At the far end of a gantry's travel, a runaway bridge of 9 kg at 0.5 m/s must be caught by two of these, one on each flank of the same rail. Each takes half of the 1.1 J, plus the drive's push of up to 114 N. From the rail's base, the flank has a groove from 7 to 12 mm up, 4 mm deep, and two M3 threads 14.5 mm up and 10 mm apart; the base's upper face is at 17.5 mm. A bought polyurethane buffer, 10 mm across with an M4 x 10 stud, must meet the slide 30 mm up and 5.5 mm out from the flank. The carriage plate passes over at 37 mm. We need 50 a year for a dry indoor machine and want one piece that suits both flanks.

The blow lands 15.5 mm above the screws, so it tries to tip the block along the rail. A tongue 3.5 mm deep and 4.7 mm high sits in the 5 mm groove over the full 20 mm length and resists that, so the two M3 screws do not have to do it alone.

It is milled from 6061: outline and counterbores from the outside, then the steps that leave the tongue. The M4 hole for the buffer runs right through. Turned end for end, the same piece serves the other flank with its buffer in the opposite mouth.

The top is at 35 mm, 2 mm below the passing carriage plate. The upper part is set back 0.5 mm from the plane of the flank. The screw heads sink into 4.5 mm deep counterbores.

The model, in build123d:

```python
"""X end stop."""

from build123d import *

PITCH = {3: 0.5, 4: 0.7, 5: 0.8, 6: 1, 8: 1.25}
TAP_DRILL = {3: 2.5, 4: 3.3, 5: 4.2, 6: 5, 8: 6.8}
CLEAR = {3: 3.4, 4: 4.5, 5: 5.5, 6: 6.6, 8: 9}
SPOTFACE = {3: 6.2, 4: 7.6, 5: 9.2, 6: 11, 8: 14}
TRACK_Z = 28
BASE_H = 17.5
TRACK = {"X": 20, "Y": 37}  # half the distance of the tracks
BASE = {"X": 26, "Y": 38}  # half the rail's base
GROOVE_Z, GROOVE_H, GROOVE_DEEP = 7, 5, 4
BUFFER_D = 10
BUFFER_STUD = 10
BUFFER_AT = (11.5, 2)
END_STOP_L, END_STOP_SCREWS, END_STOP_SEAT, FLANK_SCREW_Z = 20, (5, 15), 9, 14.5
END_STOP_TURNS = {"X": (0, 180), "Y": (0,)}  # the heavy bridge meets a stop on each flank of the left rail
CUT = Mode.SUBTRACT
WEST = (-1, 0, 0)
NORTH = (0, 1, 0)
UP = (0, 0, 1)
DOWN = (0, 0, -1)


def aim(at, z=UP, x=None):
    return Location(Plane(origin=at, x_dir=x, z_dir=z))


def block(x0, x1, y0, y1, z0, z1, mode=Mode.ADD):
    with Locations(((x0 + x1) / 2, (y0 + y1) / 2, (z0 + z1) / 2)):
        Box(abs(x1 - x0), abs(y1 - y0), abs(z1 - z0), mode=mode)


def boss(at, way, d, length, mode=Mode.ADD):
    with Locations(aim(at, way)):
        Cylinder(d / 2, length, align=(Align.CENTER, Align.CENTER, Align.MIN), mode=mode)


def hole(at, way, d, depth):
    boss(at, way, d, depth, CUT)


def blind_thread(at, way, d, depth):
    hole(at, way, d, depth)
    hole(at, way, TAP_DRILL[d], depth + 2 * PITCH[d])


def counterbored(at, way, d, depth, seat):
    hole(at, way, CLEAR[d], depth)
    hole(at, way, SPOTFACE[d], seat)


def buffer_seats(axis):
    """A stop that serves on both flanks takes its buffer at either end."""
    y, z = BASE[axis] - TRACK[axis] - BUFFER_AT[0], TRACK_Z + BUFFER_AT[1]
    return [Pos(END_STOP_L / 2, y, z) * Rot(0, 0, turn) * aim((-END_STOP_L / 2, 0, 0), WEST) for turn in END_STOP_TURNS[axis]]


axis = "X"

_, y, z = buffer_seats(axis)[0].position
inner, outer, top, low, high = y + BUFFER_D / 2, y - 8, z + BUFFER_D / 2, GROOVE_Z + 0.15, GROOVE_Z + GROOVE_H - 0.15
with BuildPart() as stop:
    block(0, END_STOP_L, outer, inner, low, top)
    block(0, END_STOP_L, inner, 0, low, BASE_H + 2)
    block(0, END_STOP_L, 0, GROOVE_DEEP - 0.5, low, high)
    with Locations(*buffer_seats(axis)):
        blind_thread((0, 0, 0), DOWN, 4, BUFFER_STUD + 1.5)
    for x in END_STOP_SCREWS:
        counterbored((x, outer, FLANK_SCREW_Z), NORTH, 3, -outer, -outer - END_STOP_SEAT)

result = stop.part
```
